A crawler's idler hangs between two arms, and a strong spring behind pushes them forward. This part joins the arms and takes the spring's force. Measure from the spring's axis.

- Arms: 57.15 mm high and 19.05 mm thick, outer faces 200.1 mm apart. Each rear end has two M10 threads, 28 mm apart, 90.5 mm from the axis.
- Spring seat: 114.3 mm across, bearing on the rear face. The spring's mean diameter is 101.6 mm.
- A rod of 30 mm diameter runs through on the axis and must slide freely.
- Guide bars on both walls, 60.1 mm apart vertically, reach inward to 79.8 mm from the axis. Their fillet welds fill the corners at the walls.
- Room: 70 mm above the axis; 62 mm below it, out to 52 mm each side.
- Force: 47 kN at the end of the recoil.

The yearly number is 300. Expect grit on all sliding faces.

The spring pushes near the middle and the arms resist at the sides, so the plate bends like a short beam. Each half of the spring's ring acts 32 mm from the axis and each arm at 90.5 mm: 23.5 kN × 58 mm = 1.37 kNm in the middle. The section there is 116 mm high less the 31 mm rod hole, and 19.05 mm thick. That gives 266 MPa, so S355 is needed; S235 would yield.

The 116 mm height also backs the whole spring seat. Outside that, the plate narrows to ears 57.15 mm high, the same as the arms, which run between the guide bars with 1.5 mm of play above and below. The taper ends 3 mm before the bars begin. The ears' outer corners are cut off by 5 mm, to pass the bars' welds.

It is laser cut, and four 11 mm holes take M10 screws into the arms.

The model, in CadQuery:

```python
"""Yoke plate. Its ears run between the guide bars"""

import cadquery as cq

THIN = 7.94
BEAM_W = 220
BEAM_INSIDE = BEAM_W - 2 * THIN
YOKE_ARM_W = 19.05
YOKE_ARM_H = 57.15
YOKE_T = 19.05
YOKE_PLATE_H = 116
YOKE_BOLT_PITCH = 28
YOKE_HOLE_D = 11
YOKE_BEVEL = 5
GUIDE_W = 22.225
WALL_PLAY = 2
YOKE_W = BEAM_INSIDE - 2 * WALL_PLAY
YOKE_ARM_X = (YOKE_W - YOKE_ARM_W) / 2
SEAT_BORE = 30.5


def both_ends(points):
    """A half outline, completed across its second axis' zero."""
    return [*points, *((a, -b) for a, b in reversed(points))]


def both_sides(points):
    """A half outline, completed across its first axis' zero."""
    return [*points, *((-a, b) for a, b in reversed(points))]


ear, neck = YOKE_ARM_H / 2, BEAM_INSIDE / 2 - GUIDE_W - 3
outline = both_sides(both_ends([
    (neck - 25, YOKE_PLATE_H / 2),
    (neck, ear),
    (YOKE_W / 2 - YOKE_BEVEL, ear),
    (YOKE_W / 2, ear - YOKE_BEVEL),
]))

plate = (
    cq.Workplane("XY")
    .polyline(outline)
    .close()
    .extrude(YOKE_T)
    .edges("|Z")
    .fillet(3)
    .faces(">Z")
    .workplane(origin=(0, 0, 0))
    .hole(SEAT_BORE + 2 * 0.25)
    .faces(">Z")
    .workplane(origin=(0, 0, 0))
    .rarray(2 * YOKE_ARM_X, YOKE_BOLT_PITCH, 2, 2)
    .hole(YOKE_HOLE_D)
)

result = plate
```
